An outer-rotor motor in a robot joint needs the part that carries its 14 magnets, closes their magnetic circuit and drives a 10 mm shaft with up to 0.7 N m at 2,650 rpm, 300 times a year. Zero is the motor-side face of the upper shaft bearing: the part is clamped from there to -4 mm between two bearing inner rings of 11.6 mm, and a 1.5 mm pin stands 1 mm out of the shaft at -2 mm. The magnets' backs form a 43 mm circle, 8.8 mm long, round a stator at -10 to -2 mm whose coils rise to -0.2 mm between diameters of 24 and 35.7 mm; a fixed 47 mm bore surrounds everything, and a fixed wall above lies at zero outside 39.8 mm and inside 18 mm, and at +1.8 mm between, with rounded screw heads outside 38.3 mm. The lower bearing's fixed seat, 15 mm in bore, reaches up to -2 mm round the hub, and fixed tabs of the stator's Hall board lie under the rim at -11 mm.

Magnetic flux has to pass from magnet to magnet through the rim, so the bell is steel. Free-cutting 11SMnPb30 suits a part that is nearly all turned. Rim, web and hub are one piece, with the magnets' seat and the shaft's bore cut in one chucking, because the magnets must run close round the stator.

The rim is 46 mm outside and 43 mm inside: a 1.5 mm yoke, with 0.5 mm to the bore round it. The web is 1 mm thick. The coils stand higher than it could lie, so it rises 1.8 mm over them in a ring-shaped crown, which leaves 0.5 mm of height to the coils below and to the wall above. Its outer edge is chamfered 0.6 mm to clear the screw heads.

The hub's ends narrow to 11.4 mm lands that touch only the inner rings. A broached keyway, 1.55 mm wide, takes the pin. Six 4 mm vent holes go through the crown. The bell is blackened.

CAD program (CadQuery, mm):

```python
"""Rotor bell. The magnets' yoke, web and hub in one; a pin in its keyway drives the shaft. Here z = 0 is the open end, which lies at -10.4 mm in the brief"""

import math
import cadquery as cq

EDGE, FINE_EDGE = 0.3, 0.2
GAP = 0.5  # between what turns and what stands still
MOTOR_BEARING = (10, 15, 4)  # 6700-2RS
COIL_END = 1.8
ROTOR_D, ROTOR_BORE, ROTOR_L, BELL_WEB = 46, 43, 8.9, 1
CHANNEL_IN, CHANNEL_OUT, CHANNEL_WALL, CHANNEL_EDGE = 23.2, 36.4, 0.9, 0.6  # the web is raised over the coils
BELL_HUB_D, BELL_HUB_L, BELL_HUB_UP, LAND_D = 14, 4, 1.5, 11.4  # the lands touch the bearings' inner rings only
BELL_VENTS, BELL_VENT_D, BELL_VENT_PCD = 6, 4, 30
KEY_PIN_D, KEY_PIN_L, KEY_PIN_IN, KEY_PLAY = 1.5, 3, 2, 0.05
SHAFT_D = MOTOR_BEARING[0]


def chamfered(points):
    """Corners (diameter, z) of a turned contour as (radius, z); a third number chamfers that corner."""
    corners, out = [(p[0] / 2, p[1]) for p in points], []
    for k, (r, z) in enumerate(corners):
        if len(points[k]) == 2:
            out.append((r, z))
            continue
        for r1, z1 in (corners[k - 1], corners[(k + 1) % len(corners)]):
            share = points[k][2] / math.hypot(r1 - r, z1 - z)
            out.append((r + (r1 - r) * share, z + (z1 - z) * share))
    return [p for k, p in enumerate(out) if math.dist(p, out[k - 1]) > 1e-6]


BELL_TOP = ROTOR_L + BELL_WEB
BELL_CROWN, CROWN_IN, CROWN_OUT = BELL_TOP + COIL_END, CHANNEL_IN - 2 * CHANNEL_WALL, CHANNEL_OUT + 2 * CHANNEL_WALL
BELL_HUB = ROTOR_L + BELL_HUB_UP - BELL_HUB_L
KEYWAY = SHAFT_D / 2 + KEY_PIN_L - KEY_PIN_IN + 0.1

outside = [(ROTOR_D, 0), (ROTOR_D, BELL_TOP, EDGE), (CROWN_OUT, BELL_TOP), (CROWN_OUT, BELL_CROWN, CHANNEL_EDGE), (CROWN_IN, BELL_CROWN), (CROWN_IN, BELL_TOP), (LAND_D, BELL_TOP)]
hub = [(LAND_D, BELL_HUB + BELL_HUB_L), (SHAFT_D, BELL_HUB + BELL_HUB_L, FINE_EDGE), (SHAFT_D, BELL_HUB), (LAND_D, BELL_HUB), (LAND_D, BELL_HUB + GAP), (BELL_HUB_D, BELL_HUB + GAP)]
inside = [(BELL_HUB_D, ROTOR_L), (CHANNEL_IN, ROTOR_L), (CHANNEL_IN, ROTOR_L + COIL_END), (CHANNEL_OUT, ROTOR_L + COIL_END), (CHANNEL_OUT, ROTOR_L), (ROTOR_BORE, ROTOR_L), (ROTOR_BORE, 0)]

bell = cq.Workplane("XZ").polyline(chamfered(outside + hub + inside)).close().revolve(360, (0, 0, 0), (0, 1, 0))
keyway = cq.Workplane("XY").box(KEYWAY, KEY_PIN_D + KEY_PLAY, BELL_CROWN, centered=(False, True, False))
vents = cq.Workplane("XY").polarArray(BELL_VENT_PCD / 2, 0, 360, BELL_VENTS).circle(BELL_VENT_D / 2).extrude(BELL_CROWN)

result = bell.cut(keyway).cut(vents)
```
